- Joins a bought wheel to a gearmotor's shaft, on a small robot used indoors.
- Datum: the motor's face, on the axle.
- Shaft: 4 mm, 17 mm long, with a flat 1.5 mm from its centre that starts 3 mm out.
- Motor screws: heads reach 3.4 mm out, and come within 5.1 mm of the axle.
- Wheel: its inner face lies 14 mm out; bore 8 mm; four clearance holes for M2.5 on a 14 mm circle.
- Load: 0.4 N m with the motor stalled, and 8 N across the axle at 22 mm out.
- Yearly need: 15.

The wheel must run true on the shaft, so bore, seat and pilot should come from one chucking. That makes it a turned part, in aluminium 6061-T6, with five tapped holes added in a jig.

It starts 4 mm from the motor's face, 0.6 mm clear of the screw heads. First comes an 11 mm boss, 6 mm long, with an M3 set screw on the shaft's flat. At stall the screw's flat end, 1 mm in radius, sees about 0.4 / 0.001 = 400 N, and 3.5 mm of thread backs it.

Then comes a flange, 19 mm across and 4 mm thick, with four M2.5 threads. Their inner edges pass the boss by 0.25 mm, so long screws can come through behind. A 7.9 mm pilot, 4 mm long, centres the wheel. The hub is 14 mm long in all, and the shaft fills 13 mm of it.

The part in FreeCAD (millimetres):

```python
"""Wheel hub. z is the axle, from the end that faces the motor"""

import math
import FreeCAD as App
import Part
from FreeCAD import Vector

SHAFT_D = 4
HUB_BOSS_D = 11
HUB_BOSS_L = 6
HUB_D = 19
HUB_FLANGE = 4
HUB_PILOT_D, HUB_PILOT_L, HUB_PCD, HUB_CHAMFER = 7.9, 4, 14, 0.4


def polar(r, angle, z=0):
    return Vector(r * math.cos(math.radians(angle)), r * math.sin(math.radians(angle)), z)


def half_section(*corners):
    """A closed outline of (r, z) corners, to revolve about z."""
    points = [Vector(r, 0, z) for r, z in corners]
    return Part.Face(Part.makePolygon(points + points[:1]))


HUB_SCREWS = [polar(HUB_PCD / 2, 45 + 90 * k, HUB_BOSS_L) for k in range(4)]

bore, boss, flange, pilot, c = SHAFT_D / 2, HUB_BOSS_D / 2, HUB_D / 2, HUB_PILOT_D / 2, HUB_CHAMFER
seat = HUB_BOSS_L + HUB_FLANGE
end = seat + HUB_PILOT_L

section = half_section((bore, 0), (boss, 0), (boss, HUB_BOSS_L), (flange, HUB_BOSS_L), (flange, seat - c), (flange - c, seat),
                       (pilot, seat), (pilot, end - c), (pilot - c, end), (bore + 0.2, end), (bore, end - 0.2))
hub = section.revolve(Vector(0, 0, 0), Vector(0, 0, 1), 360)

holes = [Part.makeCylinder(2.5 / 2, HUB_FLANGE, p) for p in HUB_SCREWS]
holes.append(Part.makeCylinder(3 / 2, boss + 1, Vector(0, 0, HUB_BOSS_L / 2), Vector(1, 0, 0)))
hub = hub.cut(holes)

result = hub
Part.show(result)
```
